- Anchors one leg of a robot's stand to a concrete floor.
- The leg is a 100 mm square steel tube, welded upright on the middle of this part.
- Four M20 floor anchors hold it. A socket must reach each nut beside the leg.
- Loads at one leg when the drives stop hard: 17 kN down, 8 kN up and 4 kN sideways.
- A pallet conveyor 1,150 mm wide passes between two legs that stand 1,550 mm apart, centre to centre, so this part may reach 180 mm from its leg's centre.
- The floor is oily and is washed. The stand is painted after welding.
- Needed: 1,200 a year.

A flat plate does the job: 250 mm square and 20 mm thick, in S235 like the leg, so that it welds without care. It reaches 125 mm from the leg's centre, well clear of the conveyor.

The anchors stand on a 180 mm square. That puts each hole 40 mm outside the leg's faces in both directions, enough for a socket, and 35 mm inside the plate's edges. The holes are 24 mm, which lets an M20 anchor sit up to 2 mm off its mark.

Strength doesn't set the thickness. The uplift pulls each anchor with 2 kN. The 4 kN sideways also bends the leg, which rises 830 mm to the middle of its beams: that makes 3.3 kN m, of which the foot takes about 2 and the beams the rest. Over the 180 mm between the anchors, this adds 5.6 kN to each of two. Two anchors pulling 7.6 kN each, 40 mm from the leg's face, bend the plate to only about 36 MPa, and S235 this thick yields at 225. The 20 mm is there to keep it flat while the leg is welded on. Outline, 15 mm corner radii and holes are all laser-cut in one pass, so no drilling follows.

The model, in FreeCAD:

```python
"""Foot plate."""

import FreeCAD as App
import Part
from FreeCAD import Vector


def grid(a, b, x=0, y=0):
    return [(x + sx * a, y + sy * b) for sx, sy in ((1, 1), (-1, 1), (-1, -1), (1, -1))]


thickness = 20

# Plate with rounded corners
plate = Part.makeBox(250, 250, thickness, Vector(-125, -125, 0))
plate = plate.makeFillet(15, [e for e in plate.Edges if e.BoundBox.ZLength > thickness / 2])

windows = [Part.makeCylinder(24 / 2, thickness, Vector(x, y, 0)) for x, y in grid(90, 90)]  # for M20 floor anchors

result = plate.cut(windows)
Part.show(result)
```
